A hydraulic cylinder tilts the mast of a forklift truck. One of these pins joins each end of the cylinder to a pair of welded lugs.

- Lugs: 15 mm thick, 34 mm apart, bored 25 mm in line. One outer face has an M6 thread 21 mm from the bore's axis.
- The cylinder's eye is 30 mm wide, with a maintenance-free PTFE-lined bush of 25 mm bore.
- The greatest force is 56 kN, when the pump's relief valve opens.
- The eye swings a few degrees, many times a day. Only the bush may wear, not the lugs.
- The pin goes in from one side and must come out again for service.
- It sits under a platform, where floor dirt and damp reach it.
- Needed: 300 a year.

Only the bush may wear, so the pin has to stand still in the lugs. I give it a flat head, 56 mm across and 5 thick, with a 6.6 mm hole at 21 mm from the axis. A screw through it into the lug stops the pin from turning. A circlip groove just beyond the far lug, 64.6 mm from the head, keeps it in.

In double shear the 24.95 mm journal sees 56,000 / (2 × 489) = 57 MPa. Bending governs: with half the force on a lever of 17 mm, from mid-lug to the middle of half the eye, it is 28 kN × 17 mm / 1,525 mm³ = 312 MPa. Mild steel would yield, so I use 42CrMo4.

A PTFE lining lasts only on a hard, smooth surface. The journal is induction hardened and ground after turning. For 2 mm under the head the diameter drops to 24.35 mm, so the grinding wheel can run out. Damp would rust a bare journal, and the rust would wear out the lining. So the journal is ground to 24.91 mm, hard chromed 0.02 mm thick and polished, which brings it to 24.95 mm. Zinc protects the rest.

The model, in build123d:

```python
"""Tilt pin. A screw through its head keeps it still in the lugs, so that only the bush in the cylinder's eye runs on it."""

from build123d import *

CLEAR = {3: 3.4, 4: 4.5, 5: 5.5, 6: 6.6, 8: 9, 10: 11, 12: 13.5, 16: 17.5, 20: 22}
TILT_PIN_D = 25
EYE = 30
TILT_LUG = 15
TILT_HEAD = (56, 5)
TILT_KEEPER = (-21, 0)
TILT_RELIEF = 2


def outline(*points, plane=Plane.XY):
    """A sketch through the corners (u, v); (u, v, r) is a rounded corner."""
    with BuildSketch(plane) as sketch:
        Polygon(*[p[:2] for p in points], align=None)
        for p in points:
            if len(p) > 2:
                fillet(sketch.vertices().sort_by_distance((*p[:2], 0))[0], p[2])
    return sketch.sketch


def profile(*points):
    """A half section through (diameter, z), to be revolved about Z."""
    return outline(*[(d / 2, z) for d, z in points], plane=Plane.XZ)


def studs(points, d, length, plane=Plane.XY, mode=Mode.ADD):
    with Locations(plane), Locations(*points):
        Cylinder(d / 2, length, align=(Align.CENTER, Align.CENTER, Align.MIN), mode=mode)


def holes(points, d, depth, plane=Plane.XY):
    """Holes from the plane along its normal; one at a thread's major diameter is tapped."""
    studs(points, d, depth, plane, Mode.SUBTRACT)


TILT_GRIP, TILT_JOURNAL = EYE + 4 + 2 * TILT_LUG, TILT_PIN_D - 0.05

with BuildPart() as pin:
    d, groove, (head, thick) = TILT_JOURNAL, TILT_GRIP + 0.6, TILT_HEAD
    revolve(profile((0, -thick), (head - 1, -thick), (head, 0.5 - thick), (head, 0), (d - 0.6, 0), (d - 0.6, TILT_RELIEF), (d, TILT_RELIEF),
                    (d, groove), (23.9, groove), (23.9, groove + 1.3), (d, groove + 1.3), (d, groove + 5), (d - 2, groove + 6), (0, groove + 6)), Axis.Z)  # DIN 471 groove
    holes([TILT_KEEPER], CLEAR[6], thick, Plane.XY.offset(-thick))

result = pin.part
```
